Where a motor's power cable enters its plastic cable block, water must be kept out (IP65, about 85 C). Design the seal round the cable.

Heights are from the housing's top; depths are from the block's front face. The cable is 7.5 across, its axis 5.5 high. Inside the block a pocket surrounds it: 11.6 wide, from depth 1.8 to 4.8, with a roof at 11.5. Below, the pocket is open and stands on a rubber gasket whose top is at 0.8 once squeezed.

The front wall has an arch for the cable, 7.9 wide at the axis and open downward, 8.4 wide at its foot. The gap under the cable there should be filled too.

The block is lowered over cable and seal together. The cable's plug is fitted afterwards, so the seal can be slipped on from the end. 10,000 a year.

Silicone seals a slightly uneven jacket and keeps its spring at 85 C. It is transfer-moulded along the cable's bore, so the bore has no flash line along it.

The seal works by being too big for its pocket. It is 12.2 wide for 11.6 and reaches 11.8 under a roof at 11.5; the bore is 7.2 on a 7.5 cable. Beside the cable, 2.5 mm of rubber is pressed into 2.05, a squeeze of 18%.

Rubber hardly changes its volume, so it needs somewhere to go. The body is only 1.8 long in a 3 mm pocket, with 0.6 free on both faces to bulge into.

A tongue 8.5 wide runs forward below the cable and fills the arch's open foot. It stops 0.3 behind the front face. The upper corners are rounded by 1 mm, which helps the block slide down over the seal.

CAD program (CadQuery, mm):

```python
"""Cable grommet. Height z is from the housing's top; y runs into the block, whose front face is at y = -13.5."""

import cadquery as cq

BLOCK_FRONT = -13.5
BLOCK_TOP = 13.3
BLOCK_WALL = 1.8
BLOCK_GAP = 0.8
POCKET_W = 11.6
POCKET_L = 3
GROMMET_SQUEEZE = 0.3
GROMMET_L = 1.8
POWER_CABLE_D = 7.5
POWER_CABLE_Z = 5.5
CABLE_GRIP = 0.15

POCKET_FROM = BLOCK_FRONT + BLOCK_WALL
POCKET_TO = POCKET_FROM + POCKET_L
GROMMET_TO = (POCKET_FROM + POCKET_TO + GROMMET_L) / 2

half, top = POCKET_W / 2 + GROMMET_SQUEEZE, BLOCK_TOP - BLOCK_WALL + GROMMET_SQUEEZE

# The pocket's walls and roof squeeze it onto the cable and the gasket, and it has room to bulge on both faces
part = (
    cq.Workplane("XZ", origin=(0, GROMMET_TO, 0))
    .center(0, (BLOCK_GAP + top) / 2)
    .rect(2 * half, top - BLOCK_GAP)
    .extrude(GROMMET_L)
    .edges("|Y and >Z")
    .fillet(1)
)

# A tongue fills the arch below the cable
tongue = cq.Workplane("XY", origin=(0, BLOCK_FRONT + 0.3, BLOCK_GAP)).box(
    POWER_CABLE_D + 1,
    GROMMET_TO - BLOCK_FRONT - 0.3,
    POWER_CABLE_Z - 2.1,
    centered=(True, False, False),
)

cable = (
    cq.Workplane("XZ", origin=(0, 0, POWER_CABLE_Z))
    .circle(POWER_CABLE_D / 2 - CABLE_GRIP)
    .extrude(-BLOCK_FRONT)
)

result = part.union(tongue).cut(cable)
```
